Between two gears on a neighbouring pin, this servo gear steps the speed down. It turns on a fixed 1.2 mm pin that rises from a round hood, 5.55 mm in diameter. Heights are from the hood's top; the hood extends below the gear, and a ceiling lies at +4.3 mm. On the neighbouring axis, 7.35 mm away, are three sets of teeth: the driver, 10 teeth, shift +0.35, from -3.1 to -1.3 mm; a 7.62 mm pinion that must not touch, from -1.25 to +2.35 mm; and the driven wheel, 39 teeth, shift -0.4, from +2.35 to +4.05 mm. Mating teeth are module 0.3, 20 degrees. The gear below ends at -3.1 mm outside its pinion. Stall torque is 47 mN m, in grease. Make 100,000 a year.

The driver lies below the top of the hood and the driven wheel above it, so the gear has to fit over the hood like a hat. The 39-tooth wheel forms the brim and a 10-tooth pinion stands on the crown.

Two neighbours set the hat's wall. Its bore is 5.8 mm, to clear the 5.55 mm hood. Outside, the 7.62 mm pinion leaves 7.35 - 3.81 = 3.54 mm of radius, so the hat is 6.8 mm across and passes with 0.14 mm. That leaves a 0.5 mm wall.

The small pinion carries 47 / 1.5 = 31 N over 1.5 mm of full face, about 230 MPa with a form factor of 0.3. I use 42CrMo4 at 45 HRC. Metal injection moulding forms the hollow hat and both sets of teeth in one piece, and only the pin bore is reamed afterwards.

That bore is 1.21 mm in diameter and 4.05 mm long, which keeps the wide brim from wobbling.

The part in CadQuery (millimetres):

```python
"""Second gear. A hat that covers the hood, with z = 0 on the underside of its brim, 2.65 below the hood's top, and its pinion upward."""

import math
import cadquery as cq

SECOND_WHEEL = dict(module=0.3, teeth=39, shift=-0.35, tip=12.08, thinning=0.02)
SECOND_PINION = dict(module=0.3, teeth=10, shift=0.4, tip=3.78, thinning=0.015)
PRESSURE_ANGLE, BREAK = 20, 0.1
SECOND_PIN_D = 1.2
PIN_PLAY = 0.01
SECOND_BORE = SECOND_PIN_D + PIN_PLAY
SECOND_FACE = 1.0
SECOND_PINION_FACE = 2.55
HAT_D, HAT_BORE, HAT_DEPTH, HAT_H = 6.8, 5.8, 2.75, 4.25


def tooth_gaps(z, face, module, teeth, shift, tip, thinning):
    """The gaps between involute teeth, as solids of height face from z up, with a tooth centred on +X."""
    alpha, pitch_r = math.radians(PRESSURE_ANGLE), module * teeth / 2
    base_r, root_r = pitch_r * math.cos(alpha), pitch_r - module * (1.25 - shift)
    foot_r, end_r = root_r + 0.2 * module, tip / 2 + 0.05 * module
    width = module * (math.pi / 2 - 2 * shift * math.tan(alpha)) + thinning

    def flank(r, side):
        roll = math.acos(min(base_r / r, 1))
        turn = width / (2 * pitch_r) - (math.tan(alpha) - alpha) + (math.tan(roll) - roll)
        return r * math.cos(turn), side * r * math.sin(turn)

    radii = [base_r + (end_r - base_r) * share for share in (0, 0.15, 0.4, 0.7, 1)]
    left, right = [[flank(r, side) for r in radii] for side in (1, -1)]
    feet = [(x * foot_r / base_r, y * foot_r / base_r) for x, y in (left[0], right[0])]
    gap = (
        cq.Workplane("XY")
        .moveTo(*feet[0])
        .lineTo(*left[0])
        .spline(left[1:], includeCurrent=True)
        .lineTo(end_r + module / 2, 0)
        .lineTo(*right[-1])
        .spline(right[-2::-1], includeCurrent=True)
        .lineTo(*feet[1])
        .threePointArc((root_r, 0), feet[0])
        .close()
        .extrude(face)
        .val()
    )
    return (
        cq.Workplane("XY", origin=(0, 0, z))
        .polarArray(0, 180 / teeth, 360, teeth)
        .eachpoint(lambda loc: gap.moved(loc), True)
    )


def chamfered(points):
    """The (diameter, z) corners of a closed half section; a third number on a corner chamfers it."""
    corners = []
    for k, (d, z, *cut) in enumerate(points):
        if not cut:
            corners.append((d, z))
            continue
        for other in (points[k - 1], points[(k + 1) % len(points)]):
            share = cut[0] / math.hypot((other[0] - d) / 2, other[1] - z)
            corners.append((d + (other[0] - d) * share, z + (other[1] - z) * share))
    return corners


top = HAT_H + SECOND_PINION_FACE
half_section = chamfered([
    (SECOND_WHEEL["tip"], 0), (SECOND_WHEEL["tip"], SECOND_FACE),
    (HAT_D, SECOND_FACE, 2 * BREAK), (HAT_D - 0.06, HAT_H, 2 * BREAK),
    (SECOND_PINION["tip"], HAT_H), (SECOND_PINION["tip"], top, 2 * BREAK),
    (SECOND_BORE, top, BREAK), (SECOND_BORE, HAT_DEPTH, BREAK),
    (HAT_BORE - 0.05, HAT_DEPTH, 2 * BREAK), (HAT_BORE, 0, BREAK),
])

wheel_gaps = tooth_gaps(0, SECOND_FACE, **SECOND_WHEEL)
pinion_gaps = tooth_gaps(HAT_H, SECOND_PINION_FACE, **SECOND_PINION).rotate(
    (0, 0, 0), (0, 0, 1), 180 / SECOND_PINION["teeth"]
)

result = (
    cq.Workplane("XZ")
    .polyline([(d / 2, z) for d, z in half_section])
    .close()
    .revolve(360, (0, 0, 0), (0, 1, 0))
    .cut(wheel_gaps)
    .cut(pinion_gaps)
)
```
